At the tail of a quadcopter an antenna must stand leaning back 31 degrees, the foot of its stem at y = 84.5 and z = 27 mm from the craft's centre and the ground, and must survive the craft tumbling over it. The antenna has a 3.6 mm stem, 27 long with a further 4.5 mm of tail below that foot, and a head 15 mm across and 19 long; two 5 mm posts, waisted to 4.4 mm between z = 23.5 and 28.5, stand at (±13, 77) between plates at z = 16 and z = 36, and a cable tie in front reaches y = 88 between z = 46 and 53. The antenna weighs 3 g, has two 1.1 mm feeds that leave its tail and end in plugs 2.8 mm across, should be replaceable at the field, and 1,500 craft are built a year.

Tumbling rules out anything stiff: the holder bends and springs back, so it is TPU, moulded.

Two sleeves with 4.8 mm bores stretch over the 5 mm ends of the posts, and stand 0.2 mm clear of their waists. They are 20.1 mm high, 0.1 more than the gap, so the plates clamp them and no screws are needed. The posts and the antenna point different ways, and one core can't form both. The sleeves therefore have windows, alternately in front and behind, through which the two mould halves form the bores.

The antenna drops in from the top. A cup with a wall of about 1.4 mm, which thins to about 0.85 mm at the edge of its floor, holds 12.5 mm of its head, and a funnel leads the stem into the tube. Below the tube a 4.5 mm tongue lies along the stem's tail; a small cable tie round both holds the antenna, which lifts out once the tie is cut and its two feeds are unplugged. A bridge joins tube and sleeves: it is 9 x 5 mm where it crosses the tube, but its two legs run aslant to the sleeves and are only about 2.7 mm thick.

The part in FreeCAD (millimetres):

```python
"""Antenna holder."""

import math

import FreeCAD as App
import Part
from FreeCAD import Vector

ARM_T = 6
SKID_H = 5.5
BOTTOM_T = 2.5
MIDDLE_T = 2
BAY_H = 20
Z_ARM = SKID_H + BOTTOM_T
Z_MIDDLE = Z_ARM + ARM_T
Z_DECK = Z_MIDDLE + MIDDLE_T
Z_TOP = Z_DECK + BAY_H
LEAD_IN = 0.5
LEAST_DRAFT, SHUT_OFF = 0.5, 3  # of the moulded pieces: on thin ribs and seats, and where steel shuts on steel
SQUEEZE = 0.1
NIP = 0.05  # at each end of what stands between the plates, so that the post screws clamp it
TAIL_POST = (13, 77)
POST_D = 5
SLEEVE_D = 7.8
ANTENNA_FOOT, ANTENNA_LEAN = (84.5, 27), 31
STEM_D = 3.6
STEM_L = 27
HEAD_D = 15
STEM_TAIL, TONGUE_T = 4.5, 1.6  # the stem stands out of the holder, and a cable tie draws it against a tongue
CUP_D, CUP_TOP, TUBE_OD, TUBE_FOOT = 18, 39.5, 7, 10
FUNNEL = 4  # in the cup's floor: it leads the stem in and thins the floor to about 3
BRIDGE_X, BRIDGE_H, BRIDGE_T, SLEEVE_BAND = (4, 10.3), 9, 5, (-8.5, -2)  # where the bridge leaves the tube and meets a sleeve


def pair(x, y):
    return [(-x, y), (x, y)]


def turned(profile):
    """A solid of revolution about z from (radius, z) corners."""
    points = [Vector(r, 0, z) for r, z in profile]
    face = Part.Face(Part.makePolygon(points + points[:1]))
    return face.revolve(Vector(0, 0, 0), Vector(0, 0, 1), 360)


def lean(height, angle):
    """How far a drafted wall leans over that height."""
    return height * math.tan(math.radians(angle))


def bore(d, length, lead=LEAD_IN):
    """A hole from z = 0 up, with a lead-in at both ends."""
    r = d / 2
    return turned([(0, 0), (r + lead, 0), (r, lead), (r, length - lead), (r + lead, length), (0, length)])


ANTENNA_PLACE = App.Placement(Vector(0, *ANTENNA_FOOT), App.Rotation(Vector(1, 0, 0), -ANTENNA_LEAN))


def antenna_room():
    """The holder's bore and cup, along z from its foot. The head drops in, and lifts out when the tie is cut"""
    stem, cup = STEM_D / 2 + SQUEEZE, HEAD_D / 2 + SQUEEZE
    return turned([(0, 0), (stem, 0), (stem + lean(STEM_L, LEAST_DRAFT), STEM_L - FUNNEL), (stem + FUNNEL, STEM_L), (cup, STEM_L), (cup + lean(CUP_TOP - STEM_L, LEAST_DRAFT), CUP_TOP - LEAD_IN),
                   (cup + LEAD_IN, CUP_TOP), (0, CUP_TOP)])


def on_holder(y, z):
    """A point of the craft's side view, in the antenna holder's frame."""
    return ANTENNA_PLACE.inverse().multVec(Vector(0, y, z))


def sleeve_band():
    """Between these heights a sleeve passes behind its post, above and below them before it"""
    low, high = SLEEVE_BAND
    reach = 2 * SLEEVE_D
    middle, closing = on_holder(TAIL_POST[1], Z_DECK + BAY_H / 2).y, lean(reach, SHUT_OFF)
    half = TAIL_POST[0] + SLEEVE_D
    corners = [(middle - reach, low - closing), (middle + reach, low + closing), (middle + reach, high - closing), (middle - reach, high + closing)]
    points = [Vector(-half, y, z) for y, z in corners]
    return Part.Face(Part.makePolygon(points + points[:1])).extrude(Vector(2 * half, 0, 0))


def bridge_section(centre):
    """The bridge's slot-shaped section, across x."""
    angle = math.radians(90 + ANTENNA_LEAN / 2)
    along = Vector(0, math.cos(angle), math.sin(angle))
    side = Vector(0, -math.sin(angle), math.cos(angle)) * (BRIDGE_T / 2)
    straight, tip = along * ((BRIDGE_H - BRIDGE_T) / 2), along * (BRIDGE_H / 2)
    a, b = centre - straight - side, centre + straight - side
    c, d = centre + straight + side, centre - straight + side
    return Part.Face(Part.Wire([
        Part.LineSegment(a, b).toShape(),
        Part.Arc(b, centre + tip, c).toShape(),
        Part.LineSegment(c, d).toShape(),
        Part.Arc(d, centre - tip, a).toShape(),
    ]))


def make_antenna_holder():
    """Along z from the antenna's foot."""
    neck, high, craft = STEM_L - 7, BAY_H + 2 * NIP, ANTENNA_PLACE.inverse()
    feet = [(craft * App.Placement(Vector(x, y, Z_DECK - NIP), App.Rotation())).toMatrix() for x, y in pair(*TAIL_POST)]
    band = sleeve_band()
    front = Part.makeBox(POST_D, SLEEVE_D, high, Vector(-POST_D / 2, -SLEEVE_D, 0))
    front_windows = [front.transformed(foot).common(band) for foot in feet]
    rear = Part.makeBox(POST_D, SLEEVE_D, high, Vector(-POST_D / 2, 0, 0))
    rear_windows = [rear.transformed(foot).cut(band) for foot in feet]

    # tube and cup
    outline = Part.makePolygon([Vector(r, 0, z) for r, z in [
        (TUBE_OD / 2, neck), (TUBE_FOOT / 2, 0), (0, 0), (0, CUP_TOP), (CUP_D / 2, CUP_TOP), (CUP_D / 2, STEM_L + 3)]])
    flare = Part.BSplineCurve()
    flare.interpolate(
        Points=[Vector(CUP_D / 2, 0, STEM_L + 3), Vector(CUP_D / 2 - 2, 0, STEM_L - 3), Vector(TUBE_OD / 2, 0, neck)],
        InitialTangent=Vector(0, 0, -1),
        FinalTangent=Vector(-1, 0, -1),
    )
    profile = Part.Face(Part.Wire(outline.Edges + [flare.toShape()]))
    tube = profile.revolve(Vector(0, 0, 0), Vector(0, 0, 1), 360)

    # the bridge
    at_tube, at_post = Vector(0, 0, BRIDGE_H / 2 + 1), on_holder(TAIL_POST[1], Z_TOP - LEAD_IN - BRIDGE_H / 2)
    bridge = [bridge_section(at_tube - Vector(BRIDGE_X[0], 0, 0)).extrude(Vector(2 * BRIDGE_X[0], 0, 0))]
    for s in (-1, 1):
        root = bridge_section(at_tube + Vector(s * BRIDGE_X[0], 0, 0))
        way = at_post - at_tube + Vector(s * (BRIDGE_X[1] - BRIDGE_X[0]), 0, 0)
        bridge.append(root.extrude(way))

    # two sleeves that stretch over the posts
    sleeves = [Part.makeCylinder(SLEEVE_D / 2, high).transformed(foot) for foot in feet]
    bores = [bore(POST_D - 2 * SQUEEZE, high).transformed(foot) for foot in feet]

    holder = tube.multiFuse(bridge + sleeves).removeSplitter()
    holder = holder.cut(bores)
    holder = holder.cut(front_windows + rear_windows)
    holder = holder.cut(antenna_room())

    # tongue behind the stem
    inner, outer = STEM_D / 2, (STEM_D + TONGUE_T) / 2
    end = math.sqrt(outer**2 - (TONGUE_T / 2) ** 2)
    tongue = Part.Face(Part.Wire([
        Part.Arc(Vector(end, 0, 0), Vector(0, TONGUE_T / 2 + outer, 0), Vector(-end, 0, 0)).toShape(),
        Part.LineSegment(Vector(-end, 0, 0), Vector(-inner, 0, 0)).toShape(),
        Part.Arc(Vector(-inner, 0, 0), Vector(0, inner, 0), Vector(inner, 0, 0)).toShape(),
        Part.LineSegment(Vector(inner, 0, 0), Vector(end, 0, 0)).toShape(),
    ])).extrude(Vector(0, 0, -STEM_TAIL))
    return holder.fuse(tongue)


result = make_antenna_holder()
Part.show(result)
```
